- Front plate for the controls of an automatic truck, read and used standing.
- Datum: centre line at the lower edge of a steel rim that carries the plate, 1,274 above the floor.
- Rim corners (y, z): ±245, 0; ±313, 66; ±313, 348; ±230, 434, with radii of 40, 60, 60 and 40.
- Four M4 posts, level with the rim: ±225, 31 and ±210, 401.
- Behind the rim, 30 back, is a wall with an opening through ±190, 48; ±298, 96; ±298, 341; ±180, 381. Deeper bodies must pass it.
- Screen: bezel 204 × 152, body 174 × 122 and 32 deep, M4 studs on 190 × 138.
- Stop button with a 60 collar, 43 deep behind; speaker 140 across; three push buttons. All have M22 stems for walls of 1 to 6.
- 150 a year.

Everything mounts through one flat face, so the panel is a laser-cut sheet of 5052 aluminium, 3 mm thick and powder-coated. That is inside the controls' clamping range. The rim supports the whole edge, so a palm on the stop button does not bend it much.

The outline stands 3 mm outside the rim and hides its edge. Four 4.5 holes meet the posts.

The screen sits in the middle, 251 up, in a window of 176 × 124 that clears its body by 1 mm all round. The stop button is at the upper left (−160, 316) and the speaker at the right (200, 261). Each leaves 28 mm to the screen's bezel, so a hand can strike the stop without touching the screen. The push buttons stand in a row 85 apart below it. All five round holes are 22.5, and every stem lies within the opening behind.

CAD program (build123d, mm):

```python
"""Control panel, drawn in the truck's place: z = 0 is the floor, so the rim's lower edge is at z = 1274. y = 0 is the centre line; the plate lies on the rim at x = 623."""

from build123d import *

FORE, AFT, FAR, NEAR, UP, DOWN = (Vector(v) for v in ((1, 0, 0), (-1, 0, 0), (0, 1, 0), (0, -1, 0), (0, 0, 1), (0, 0, -1)))
SIDES = (-1, 1)
GANTRY_X = 529
UPRIGHT_W = 120
SKIN_T = 4
GANTRY_FACE = GANTRY_X + UPRIGHT_W / 2 + SKIN_T
BUTTON_HOLE = 22.5
PANEL_OUTLINE = ((245, 1274, 40), (313, 1340, 60), (313, 1622, 60), (230, 1708, 40))
PANEL_DEPTH, PANEL_T, PANEL_LIP = 30, 3, 3
PANEL_FACE = GANTRY_FACE + PANEL_DEPTH + PANEL_T
PANEL_HOLES = [(s * y, z) for s in SIDES for y, z in ((225, 1305), (210, 1675))]
SCREEN_Z = 1525
SCREEN_WINDOW = (176, 124)
SCREEN_STUDS = (190, 138)
STOP_AT, SPEAKER_AT, BUTTONS_AT = (-160, 1590), (200, 1535), [(y, 1352) for y in (-85, 0, 85)]
CLEAR = {3: 3.4, 4: 4.5, 5: 5.5, 6: 6.6, 8: 9, 10: 11, 12: 13.5, 16: 17.5}


def across(x):
    """Sketch in (y, z)."""
    return Plane((x, 0, 0), x_dir=FAR, z_dir=FORE)


def facing(point, way):
    """A place whose z points along way; its x runs along the truck, or across it if way does."""
    way = Vector(way).normalized()
    lead = FAR if abs(way.X) > 0.7 else FORE
    return Plane(point, x_dir=lead - way * lead.dot(way), z_dir=way).location


def corners(u, v):
    return [(a * u / 2, b * v / 2) for a in SIDES for b in SIDES]


def at_x(x, points):
    return [(x, y, z) for y, z in points]


def both_sides(points):
    """A half outline and its mirror image in the first coordinate."""
    return [*points, *[(-p[0], *p[1:]) for p in reversed(points)]]


def outline(plane, points):
    """A closed sketch through (u, v), or (u, v, radius) at a round corner."""
    with BuildSketch(plane) as sketch:
        Polygon(*[p[:2] for p in points], align=None)
        for p in points:
            if len(p) > 2 and p[2]:
                fillet(sketch.vertices().sort_by_distance((p[0], p[1], 0))[0], p[2])
    return sketch.sketch


def bosses(d, places, way, length, mode=Mode.ADD):
    with Locations(*[facing(p, way) for p in places]):
        Cylinder(d / 2, length, align=(Align.CENTER, Align.CENTER, Align.MIN), mode=mode)


def holes(d, places, way, depth):
    bosses(d, places, way, depth, Mode.SUBTRACT)


with BuildPart() as p:
    with BuildSketch(across(PANEL_FACE - PANEL_T)):
        add(outline(Plane.XY, both_sides(PANEL_OUTLINE)))
        offset(amount=PANEL_LIP)
        with Locations((0, SCREEN_Z)):
            RectangleRounded(*SCREEN_WINDOW, 3, mode=Mode.SUBTRACT)
    extrude(amount=PANEL_T)
    holes(BUTTON_HOLE, at_x(PANEL_FACE, [STOP_AT, SPEAKER_AT, *BUTTONS_AT]), AFT, PANEL_T)
    holes(CLEAR[4], at_x(PANEL_FACE, PANEL_HOLES + [(y, SCREEN_Z + z) for y, z in corners(*SCREEN_STUDS)]), AFT, PANEL_T)

result = p.part
```
